A turn counter rides inside a valve's handwheel and needs a part that stands still on the bonnet, for its drums to roll on. Datum: the plane of the wheel's rim, up positive.

- Bonnet: hexagon 19 mm across flats from -9.5 to -4.5 mm, above a 25 mm round step.
- Wheel hub: 15 mm in diameter, turning inside this part, down to -2 mm.
- Tenths drum: 18-tooth gear, module 1, on a radial axle at 9.7 mm; its face lies 8 to 10.4 mm from the wheel's axis. It must turn once per wheel turn.
- Turns drum on the same axle: star of 8 teeth, 15.5 mm outside, 11.4 mm root, 17.9 to 20.6 mm from the axis. It must be moved one tooth per wheel turn.
- The wheel's cover keeps the part captive between pegs at -0.5 mm (radius 15.4 mm) and ledges at -2.9 mm, from radius 19.25 to 20.55 mm.
- It must go on the bonnet within 0.05 turn of true zero.
- Tooth loads of a few newtons; up to 121 °C. 20,000 a year.

Loads are small but the shape is full of teeth, so this is one moulding in PA6-GF30, parted at the top of its plate.

The plate is 40.5 mm across and 1.8 mm thick, which leaves 0.3 mm of play to the pegs and to the ledges. Its 15.5 mm hole runs on the wheel's hub. Below it, a 25.6 mm collar stands on the bonnet's step.

The socket is four hexagons turned 15° apart, giving 24 points. The nearest position is then at most 7.5° from true zero, or 0.02 turn; a plain hexagon would allow 30°, or 0.08 turn.

On top stands a crown of 18 teeth, 2.3 mm high, as many as the drum's gear has, so the drum turns once per turn. A single lug, 1.6 mm wide, rises to 3.5 mm and overlaps the star's lowest tooth by about 1.5 mm.

CAD program (FreeCAD, mm):

```python
"""Counter base. Captive in the wheel, it stands still on the bonnet. Its crown turns the tenths drum, and its lug moves the turns drum one digit in each turn."""

import math

import FreeCAD as App
import Part
from FreeCAD import Vector

NECK_TOP = 39.5
SLEEVE_TOP = 19.5
BONNET_AF = 19
WHEEL_RIM = 68.5
DRAFT = 1
CORE_DRAFT = 0.7
HUB_D = 15.2
ROOT_R = 0.6
PLAY = 0.3
BASE_D, BASE_T, BASE_TOP, BASE_COLLAR_D = 40.5, 1.8, -0.8, 25.6
BASE_POINTS = 24
TEETH = 18
CROWN, CROWN_TOOTH = (8.6, 9.9), (1.9, 0.7, 2.3)  # a tooth's root, tip and height
LUG, LUG_W, LUG_TOP, LUG_ANGLE = (18.7, 19.7), 1.6, 3.5, 72
BASE_FOOT = NECK_TOP + SLEEVE_TOP - WHEEL_RIM
BASE_UNDER = BASE_TOP - BASE_T

ORIGIN = Vector(0, 0, 0)
Z_AXIS = Vector(0, 0, 1)


def polygon_face(points):
    return Part.Face(Part.makePolygon(points + points[:1]))


def frustum(bottom, top):
    """A solid with flat sides between two polygons."""
    faces = [polygon_face(bottom), polygon_face(top)]
    for i in range(len(bottom)):
        j = (i + 1) % len(bottom)
        faces.append(polygon_face([bottom[i], bottom[j], top[j], top[i]]))
    return Part.makeSolid(Part.makeShell(faces))


def hexagon(af, z):
    r = af / 2 / math.cos(math.radians(30))
    return [
        Vector(r * math.cos(math.radians(60 * i)), r * math.sin(math.radians(60 * i)), z)
        for i in range(6)
    ]


def rectangle(x, length, width, z):
    return [
        Vector(x - length / 2, -width / 2, z),
        Vector(x + length / 2, -width / 2, z),
        Vector(x + length / 2, width / 2, z),
        Vector(x - length / 2, width / 2, z),
    ]


root, tip, height = CROWN_TOOTH
tooth = polygon_face([
    Vector(-root / 2, -CROWN[0], BASE_TOP),
    Vector(root / 2, -CROWN[0], BASE_TOP),
    Vector(tip / 2, -CROWN[0], BASE_TOP + height),
    Vector(-tip / 2, -CROWN[0], BASE_TOP + height),
]).extrude(Vector(0, CROWN[0] - CROWN[1], 0))

base = polygon_face([
    Vector(0, 0, BASE_FOOT),
    Vector((BASE_COLLAR_D - 0.2) / 2, 0, BASE_FOOT),
    Vector(BASE_COLLAR_D / 2, 0, BASE_UNDER),
    Vector((BASE_D - 0.1) / 2, 0, BASE_UNDER),
    Vector(BASE_D / 2, 0, BASE_TOP),
    Vector(0, 0, BASE_TOP),
]).revolve(ORIGIN, Z_AXIS, 360)
collar_root = [
    e for e in base.Edges
    if isinstance(e.Curve, Part.Circle) and abs(e.Curve.Radius - BASE_COLLAR_D / 2) < 1e-4
]
base = base.makeFillet(ROOT_R, collar_root)

# the socket for the bonnet's hexagon, widest at the foot
depth = BASE_UNDER - BASE_FOOT
foot_af = BONNET_AF + 0.1 + 2 * depth * math.tan(math.radians(CORE_DRAFT))
core = frustum(hexagon(foot_af, BASE_FOOT), hexagon(BONNET_AF + 0.1, BASE_UNDER))
for i in range(BASE_POINTS // 6):
    base = base.cut(core.rotated(ORIGIN, Z_AXIS, i * 360 / BASE_POINTS))

bore = Part.makeCylinder((HUB_D + PLAY) / 2, BASE_TOP - BASE_FOOT + 1, Vector(0, 0, BASE_FOOT))
base = base.cut(bore).removeSplitter()

teeth = [tooth.rotated(ORIGIN, Z_AXIS, i * 360 / TEETH) for i in range(TEETH)]

lug_inset = 2 * (LUG_TOP - BASE_TOP) * math.tan(math.radians(DRAFT))
lug = frustum(
    rectangle(sum(LUG) / 2, LUG[1] - LUG[0], LUG_W, BASE_TOP),
    rectangle(sum(LUG) / 2, LUG[1] - LUG[0] - lug_inset, LUG_W - lug_inset, LUG_TOP),
).rotated(ORIGIN, Z_AXIS, LUG_ANGLE)

result = base.multiFuse(teeth + [lug]).removeSplitter()
Part.show(result)
```
